This part carries the front of a printing screen and slides under an arm to suit the frame's depth. Datum: midway between the two hanging rods; y runs back under the arm.

- Rods, 12.7 mm, at x = ±125, hang by 16 mm heads on its top. Their guides below have M5 threads at y = ±16.
- A lift cylinder below: 12 mm rod up through the datum, four M6 threads on a 32.5 mm square.
- Two riders on top, y = 116.5 to 216.5, with M5 threads at x = ±117.2, y = 128.5 and 204.5. Each must be settable by 2 mm sideways. M6 lock screws pass at x = ±107.2, y = 166.5.
- Two fixed keels, x = ±73 to ±86, reach forward to y = 36.5 when it is pushed home.
- Two 4 mm air tubes come down near x = 36, y = 100.

Worst pull: 640 N down at y = 0. 18 mm free above. 200 a year.

Heads, guides, cylinder and riders all bear on two parallel faces, so one flat plate serves. It is 286 x 240.5 mm, laser cut from 7.94 mm aluminium 6061, light enough to push by hand.

The keels force a fork: two slots, 28 mm wide and open to the back, begin at y = 33.5, 3 mm ahead of the keels. They are wider than the keels need, so that the air tubes can't be nipped. That leaves two outer strips of 54 mm to carry the load to the riders. The moment peaks at the riders' front screws: 640 N at 128.5 mm is 82 N m, and on the 88 x 7.94 mm left beside their slots gives 89 N/mm², well inside 6061-T6.

The rods' holes are 13.5 mm, free for the rods but a seat for their 16 mm heads. The riders' four holes are slots, 9.8 x 5.8 mm, for the ±2 mm. A 22 x 64 mm slot lets the tubes swing. Screws for guides and cylinder are countersunk, because other parts come down on the top face. Tumbling rounds the edges that hands push.

CAD program (FreeCAD, mm):

```python
"""Holder beam. A plate that slides out from under the arm, forked round the keels. The peel cylinder's tubes come down through its slot."""

import FreeCAD as App
import Part
from FreeCAD import Vector

Z = Vector(0, 0, 1)
SIDES = (-1, 1)
INCH = 25.4
PLATE_5 = 4.76
PLATE_8 = 7.94
CLEAR = {3: 3.4, 4: 4.5, 5: 5.5, 6: 6.6, 8: 9, 10: 11, 12: 13.5, 16: 17}
ARM_W = 8.25 * INCH
ARM_FRONT = -668.5
KEEL_YS = (-350, -32)
PEEL_CYLINDER = dict(bore=32, side=47, length=54, stroke=10, rod=12, holes=32.5, ports=(-12, -45))
WAY_X = (ARM_W + PLATE_5) / 2
CHEEK_FRONT = -170
HOLDER_Y = -785
HOLDER_W = 286
HOLDER_D = 48
RIDER_L = 100
RIDER_Y = ARM_FRONT + RIDER_L / 2 - HOLDER_Y
HOLDER_RANGE = (0, CHEEK_FRONT - ARM_FRONT - RIDER_L)
RIDER_HOLES, RIDER_SLOT, RIDER_SET = [(10, s * 38) for s in SIDES], 5.8, 2  # each rider is set to its way, in slots, by up to 2 either way
KEEL_SLOT, KEEL_SLOT_X, KEEL_SLOT_Y = 28, 75, KEEL_YS[0] - HOLDER_Y - HOLDER_RANGE[1] - 3  # too wide to nip the peel's tubes
TUBE_SLOT_AT = (36, 100)
TUBE_SLOT = (22, 64)
DROP_X = 125
DROP_HOLES = [(0, s * 16) for s in SIDES]


def square(side):
    return [(sx * side / 2, sy * side / 2) for sx in SIDES for sy in SIDES]


def drill(d, points):
    return [Part.makeCylinder(d / 2, PLATE_8, Vector(x, y, 0), -Z) for x, y in points]


def countersink(size, points):
    """For an ISO 10642 head."""
    heads = [Part.makeCone(1.12 * size, size / 2, 0.62 * size, Vector(x, y, 0), -Z) for x, y in points]
    return drill(CLEAR[size], points) + heads


def rounded(width, height, radius, point):
    """A block as thick as the plate, with round corners."""
    x, y = point
    block = Part.makeBox(width, height, PLATE_8, Vector(x - width / 2, y - height / 2, -PLATE_8))
    return block.makeFillet(radius, [e for e in block.Edges if e.BoundBox.ZLength > PLATE_8 / 2])


def slot(width, height, point):
    """A block as thick as the plate, with full round ends."""
    r = min(width, height) / 2
    a = max(width, height) / 2 - r
    wire = Part.Wire([
        Part.LineSegment(Vector(-a, -r, 0), Vector(a, -r, 0)).toShape(),
        Part.Arc(Vector(a, -r, 0), Vector(a + r, 0, 0), Vector(a, r, 0)).toShape(),
        Part.LineSegment(Vector(a, r, 0), Vector(-a, r, 0)).toShape(),
        Part.Arc(Vector(-a, r, 0), Vector(-a - r, 0, 0), Vector(-a, -r, 0)).toShape(),
    ])
    block = Part.Face(wire).extrude(Z * PLATE_8)
    block.Placement = App.Placement(Vector(point[0], point[1], -PLATE_8), App.Rotation(Z, 90 if height > width else 0))
    return block


def rider_holes():
    return [(s * (WAY_X + x), RIDER_Y + y) for s in SIDES for x, y in RIDER_HOLES]


def holder_holes():
    return [(s * DROP_X + x, y) for s in SIDES for x, y in DROP_HOLES]


front, back = -HOLDER_D / 2, RIDER_Y + RIDER_L / 2
beam = rounded(HOLDER_W, back - front, 2, (0, (front + back) / 2))
cuts = [slot(*TUBE_SLOT, TUBE_SLOT_AT)]
cuts += [rounded(KEEL_SLOT, 2 * (back - KEEL_SLOT_Y), 3, (s * KEEL_SLOT_X, back)) for s in SIDES]
cuts += [slot(RIDER_SLOT + 2 * RIDER_SET, RIDER_SLOT, point) for point in rider_holes()]
cuts += drill(CLEAR[12], [(x, 0) for x in (-DROP_X, 0, DROP_X)])
cuts += drill(CLEAR[10], [(s * WAY_X, RIDER_Y) for s in SIDES])
cuts += countersink(5, holder_holes())
cuts += countersink(6, square(PEEL_CYLINDER["holes"]))

result = beam.cut(cuts)
Part.show(result)
```
